We need the rear body of a servo motor: it carries the rear bearing, houses the encoder and bears both connectors. Datum in mm: the motor's mounting face z=0, shaft end +z, connectors +y.

- Main housing: joint z=-85, bore 48.4, dowel 2.5 at (13,23.4), M2.5x40 screws at (±23.4,13), (±13,-23.4). Outside 54.8 square, sides crowned R300.
- Mounting: four M5 screws at (±22.3,±22.3), driven from behind the flange; the body's corners clear them and their key.
- Bearing 26x8: rear face z=-89, sliding; spring and shim fill 2 behind it. Load 102 N.
- Encoder: diameter 36, z=-101.6 to -123.5. Its support: face z=-94.5, M2 at radius 20.5, angles 12, 168, 192, 348°. Earth lug: M3 at (1,18.3).
- Plugs 10.4x4 and 7.4x4 pass through at radius 18.1, 120° and 60°.
- Connectors: 26 square bases on y=27.5, x=±14, z=-110.3; M2.5 on 19.8 squares; O-ring bore 18.
- Cover: z=-126, spigot 45.96, M3 at (±23.4,-13), (±20.3,21.5).

Splashproof; 20,000 yearly.

One casting in A380 gives the two rooms, the wall between them and the connector pad; turning and milling then finish the seats. The cores carry 2° of draft.

The bearing seat is 26.01 mm, so the outer ring can slide under its spring. Behind it stands a 3 mm wall with a 14 mm hole for the shaft. Outside 29 mm diameter its rear is faced at z = -94.5 for encoder support and earth lug. Two keyed windows pass the plugs with 0.4 mm to spare.

The encoder room is bored to 46 mm, which leaves 5 mm round the encoder for leads. Two ports lead up from it. They open to 17 mm at the pad, inside the 18 mm O-rings.

The long screws sit in counterbores 7 mm deep, so the cover lies flat over them. The upper corner reliefs run out before the pad, which therefore keeps its full width. They clear a key as far as z = -91. The M5 heads end at z = -14.5, which leaves 76 mm: enough for a common 4 mm key with its 70 mm arm, but a longer straight driver reaches only the two lower screws. The four inner connector screws break through into the room and need thread sealant.

The part in build123d (millimetres):

```python
"""Rear housing."""

from functools import cache
from math import cos, radians, sin, tan
from build123d import *

FLANGE = 55
BODY, CROWN_R, LAND_R = 54.8, 300, 0.6
RELIEF = 17
RELIEF_R = 5
RELIEF_DRAFT = 1.5
JOINT_Z = -85
BACK_Z = -126
PAD_Y, PAD_Z, PAD_WALL = FLANGE / 2, -97.3, 5.5
SCOOP = [(JOINT_Z, RELIEF, RELIEF), (-88, 17.2, 17.6), (-91, 18, 19.2), (-93, 19.5, 22), (-94.5, 21.5, 24.4)]  # upper reliefs run out: z, wall, floor
EDGE = 0.5  # broken edges, and the lead-in of seats and spigots
SEAM = 0.3  # the bevel that marks the two joints of the body
CORE_DRAFT = 2
DOWEL_D = 2.5
PHASE_HEADER, PTC_HEADER = (120, 3), (60, 2)  # angle, poles
HEADER_R = 18.1
HEADER_PITCH = 3
HEADER_END = 2.2
HEADER_T = 4
HEADER_KEY = 1.4
WINDOW_PLAY = 0.4
REAR_BEARING = (10, 26, 8, 15.1)
REAR_Z = -89
SHIM_T = 0.3
SPRING_H = 1.7
WALL_FRONT = REAR_Z - SHIM_T - SPRING_H
WALL_REAR, REAR_HUB_D, REAR_HUB_Z, SHAFT_HOLE = WALL_FRONT - 3, 30, -80, 14
JOINT_D, JOINT_L, JOINT_BORE, JOINT_SEAL = 48.4, 6, 43, 46
ROOM_D = 46
GROOVE_W = 2
SPIGOT_PLAY = 0.04
TIE_SCREWS = [(23.4, 13), (-23.4, 13), (13, -23.4), (-13, -23.4)]
TIE_HOLE = 2.9
TIE_BORE = 5.5
TIE_SINK = 7
DOWEL_AT, DOWEL_L = (13, 23.4), 8
COVER_SCREWS = [(23.4, -13), (-23.4, -13), (20.3, 21.5), (-20.3, 21.5)]
LUG_AT = (1, 18.3)
LUG_BOSS_Z, LUG_BOSS_W = -88.5, 5.4
STAY_Z, STAY_SEAT_D = WALL_REAR - 0.5, 29  # a faced ring on the bearing wall carries the lug and the torque support
PORT_D, PORT_MOUTH, PORT_STEP = 13, 17, 16.5
CORNER_CORES, CORNER_CORE_D, CORNER_CORE_L = [(19.3, -99), (-19.3, -99)], 2.8, 10  # blind, under the connector bases
STAY_SCREW_R = 20.5
STAY_ANGLES = (12, 168, 192, 348)
STAY_THREAD = 2
PLUG_Z, PLUG_X = -110.3, 14
BASE_HOLES = 19.8
LOW = (Align.CENTER, Align.CENTER, Align.MIN)
HIGH = (Align.CENTER, Align.CENTER, Align.MAX)


def slope(angle):
    return tan(radians(angle))


def polar(r, angle):
    return r * cos(radians(angle)), r * sin(radians(angle))


def level(z):
    return Plane.XY.offset(z)


def turned(points, blends=(), radius=1):
    """The solid that an outline of (r, z) sweeps about Z; blends: the corners that are rounded."""
    with BuildPart() as part:
        with BuildSketch(Plane.XZ) as outline:
            Polygon(*points, align=None)
            if blends:
                fillet([outline.vertices().sort_by_distance((*points[k], 0))[0] for k in blends], radius)
        revolve(axis=Axis.Z)
    return part.part


def blind_hole(d, depth, core=None, core_depth=None):
    """A drilled hole from z = 0 down, with its point; d to depth is the thread if a core size is given."""
    core, core_depth = core or d, core_depth or depth
    step = [(d / 2, -depth), (core / 2, -depth)] if core < d else []
    return turned([(0, 0), (d / 2, 0), *step, (core / 2, -core_depth), (0, -core_depth - core / 2 * slope(20))])


COVER_TAP = (3, 6.5, 2.5, 7.8)
BASE_TAP = (2.5, 5.5, 2.05, 6.5)
STAY_SCREWS = [polar(STAY_SCREW_R, angle) for angle in STAY_ANGLES]
BASE_SCREWS = [(side * PLUG_X + a * BASE_HOLES / 2, PLUG_Z + b * BASE_HOLES / 2) for side in (-1, 1) for a in (-1, 1) for b in (-1, 1)]


def relief_outline(wall=RELIEF, floor=RELIEF):
    """The corner relief at +X +Y, which clears a mounting screw and its key."""
    lean = 20 * slope(RELIEF_DRAFT)
    with BuildSketch() as relief:
        Polygon((wall, floor), (wall + 20, floor - lean), (wall + 20, floor + 20), (wall - lean, floor + 20), align=None)
        fillet(relief.vertices().sort_by_distance((0, 0, 0))[0], RELIEF_R)
    return relief.sketch


def body_outline(reliefs=(0, 90, 180, 270), pad=False):
    """The crowned square of the body with its corner reliefs; pad: square above the axis, for the connectors."""
    with BuildSketch() as body:
        Rectangle(FLANGE + 1, FLANGE + 1)
        for angle in (0, 180, 270) if pad else (0, 90, 180, 270):
            with Locations(Rot(0, 0, angle + 180) * Pos(CROWN_R - BODY / 2, 0)):
                Circle(CROWN_R, mode=Mode.INTERSECT)
        if pad:
            with Locations((0, FLANGE / 2)):
                Rectangle(2 * FLANGE, FLANGE, mode=Mode.SUBTRACT)
            Rectangle(BODY, PAD_Y, align=(Align.CENTER, Align.MIN))
        for angle in reliefs:
            add(relief_outline(), rotation=angle, mode=Mode.SUBTRACT)
        if reliefs:
            fillet([v for v in body.vertices() if max(abs(v.X), abs(v.Y)) > BODY / 2 - 1 and min(abs(v.X), abs(v.Y)) > 1], LAND_R)
    return body.sketch


@cache
def rear_housing_skin():
    with BuildPart() as scoop:
        loft([relief_outline(wall, floor).moved(Pos(0, 0, z)) for z, wall, floor in SCOOP])
        extrude(relief_outline(*SCOOP[-1][1:]).moved(Pos(0, 0, PAD_Z)), amount=SCOOP[-1][0] - PAD_Z)
        mirror(about=Plane.YZ)
    with BuildPart() as skin:
        with BuildSketch(level(BACK_Z)):
            add(body_outline(reliefs=(180, 270), pad=True))
        extrude(amount=JOINT_Z - BACK_Z)
        chamfer(skin.faces().sort_by(Axis.Z)[0].edges(), SEAM)
        add(scoop.part, mode=Mode.SUBTRACT)
        with BuildSketch(level(PAD_Z)):  # ahead of the pad the top is crowned like the main housing
            with Locations((0, PAD_Y)):
                Rectangle(FLANGE, 4)
            with Locations(Rot(0, 0, 270) * Pos(CROWN_R - BODY / 2, 0)):
                Circle(CROWN_R, mode=Mode.SUBTRACT)
        extrude(amount=JOINT_Z - PAD_Z, mode=Mode.SUBTRACT)
    return skin.part


def header_place(header):
    return Rot(0, 0, header[0] - 90) * Pos(0, HEADER_R)


def header_outline(header, grow=0):
    """The section of a socket or plug; its two cut corners key it."""
    with BuildSketch() as outline:
        Rectangle((header[1] - 1) * HEADER_PITCH + 2 * (HEADER_END + grow), HEADER_T + 2 * grow)
        chamfer(outline.vertices().group_by(Axis.Y)[-1], HEADER_KEY + grow * 0.6)
    return outline.sketch


@cache
def rear_housing_rooms():
    """The cored room ahead of the bearing wall, the shallow recess in the wall's rear, and the two windows for the plugs."""
    top, lean = JOINT_Z + JOINT_L + 1, slope(CORE_DRAFT)
    shell, hub, seat = JOINT_BORE / 2, REAR_HUB_D / 2, STAY_SEAT_D / 2
    with BuildPart() as front:
        add(turned([(0, top), (shell, top), (shell - (top - WALL_FRONT) * lean, WALL_FRONT), (hub + (REAR_HUB_Z - WALL_FRONT) * lean, WALL_FRONT),
                    (hub, REAR_HUB_Z), (0, REAR_HUB_Z)], blends=(2, 3), radius=0.8))
        with BuildSketch(level(LUG_BOSS_Z)):
            with Locations(LUG_AT):
                RectangleRounded(LUG_BOSS_W, 12, 1)
        extrude(amount=WALL_FRONT - 1 - LUG_BOSS_Z, taper=-CORE_DRAFT, mode=Mode.SUBTRACT)
        with Locations(*[(x, y, WALL_FRONT) for x, y in STAY_SCREWS]):  # flutes that let the tap pass
            Cone(1.25, 1.25 + (top - WALL_FRONT) * lean, top - WALL_FRONT, align=LOW)
    rear = turned([(0, STAY_Z - 0.5), (seat + 0.5, STAY_Z - 0.5), (seat - 0.5, WALL_REAR), (0, WALL_REAR)])
    with BuildPart() as windows:
        for header in (PHASE_HEADER, PTC_HEADER):
            with BuildSketch(level(STAY_Z - 0.5)) as window:
                with Locations(header_place(header)):
                    add(header_outline(header, WINDOW_PLAY))
                fillet(window.vertices(), 0.8)
            extrude(amount=WALL_FRONT + 1.5 - STAY_Z, taper=-CORE_DRAFT)
    return front.part, rear, windows.part


@cache
def rear_housing_ports():
    """The cored ways from the encoder room up to the connectors, and two pockets that thin the corners."""
    with BuildPart() as ports:
        with Locations(*[Pos(side * PLUG_X, PAD_Y + 1, PLUG_Z) * Rot(-90, 0, 0) for side in (-1, 1)]):
            lean, step = slope(CORE_DRAFT), PORT_STEP - PAD_Y - 1
            add(turned([(0, 0), (PORT_MOUTH / 2, 0), (PORT_MOUTH / 2 + step * lean, step), (PORT_D / 2, step), (PORT_D / 2 - 10 * lean, step - 10), (0, step - 10)], blends=(2, 3), radius=0.7))
        with Locations(*[Pos(x, PAD_Y + 1, z) * Rot(-90, 0, 0) for x, z in CORNER_CORES]):
            Cone(CORNER_CORE_D / 2 - CORNER_CORE_L * slope(CORE_DRAFT), CORNER_CORE_D / 2, CORNER_CORE_L, align=HIGH)
    return ports.part


def spigot(d, length, seal, z):
    """Outline of a spigot from z forward, with its lead-in and O-ring groove."""
    r, mid = (d - SPIGOT_PLAY) / 2, z + length / 2
    return [(r, z), (r, mid - GROOVE_W / 2), (seal / 2, mid - GROOVE_W / 2), (seal / 2, mid + GROOVE_W / 2), (r, mid + GROOVE_W / 2),
            (r, z + length - EDGE), (r - EDGE, z + length)]


REAR_SEAT = [(REAR_BEARING[1] / 2 + EDGE, REAR_HUB_Z), (REAR_BEARING[1] / 2 + 0.005, REAR_HUB_Z - EDGE), (REAR_BEARING[1] / 2 + 0.005, WALL_FRONT),
             (SHAFT_HOLE / 2, WALL_FRONT), (SHAFT_HOLE / 2, WALL_REAR)]
ROOM_BORE = [(ROOM_D / 2 + 0.3, BACK_Z), (ROOM_D / 2, BACK_Z + 0.8), (ROOM_D / 2, STAY_Z)]

with BuildPart() as housing:
    add(rear_housing_skin())
    add(turned([(0, JOINT_Z), *spigot(JOINT_D, JOINT_L, JOINT_SEAL, JOINT_Z), (0, JOINT_Z + JOINT_L)]))
    for room in (*rear_housing_rooms(), rear_housing_ports()):
        add(room, mode=Mode.SUBTRACT)
    add(turned([(0, REAR_HUB_Z), *REAR_SEAT, (0, WALL_REAR)]), mode=Mode.SUBTRACT)
    add(turned([(0, BACK_Z), *ROOM_BORE, (0, STAY_Z)]), mode=Mode.SUBTRACT)
    with Locations(*[Plane(origin=(x, y, BACK_Z), z_dir=(0, 0, -1)) for x, y in TIE_SCREWS]):
        CounterBoreHole(TIE_HOLE / 2, TIE_BORE / 2, TIE_SINK, JOINT_Z - BACK_Z)
    with Locations((*DOWEL_AT, JOINT_Z)):
        add(blind_hole(DOWEL_D + 0.1, DOWEL_L / 2 + 1), mode=Mode.SUBTRACT)
    with Locations(*[Pos(x, y, BACK_Z) * Rot(180, 0, 0) for x, y in COVER_SCREWS]):
        add(blind_hole(*COVER_TAP), mode=Mode.SUBTRACT)
    for places, d in ((STAY_SCREWS, STAY_THREAD), ([LUG_AT], 3)):
        with Locations(*[(x, y, LUG_BOSS_Z) for x, y in places]):
            Cylinder(d / 2, LUG_BOSS_Z - STAY_Z, align=HIGH, mode=Mode.SUBTRACT)
    with Locations(*[Pos(x, PAD_Y, z) * Rot(-90, 0, 0) for x, z in BASE_SCREWS if abs(x) > PLUG_X]):
        add(blind_hole(*BASE_TAP), mode=Mode.SUBTRACT)
    with Locations(*[Pos(x, PAD_Y, z) * Rot(-90, 0, 0) for x, z in BASE_SCREWS if abs(x) < PLUG_X]):  # through; the screws go in with thread sealant
        Cylinder(BASE_TAP[0] / 2, PAD_WALL, align=HIGH, mode=Mode.SUBTRACT)

result = housing.part
```
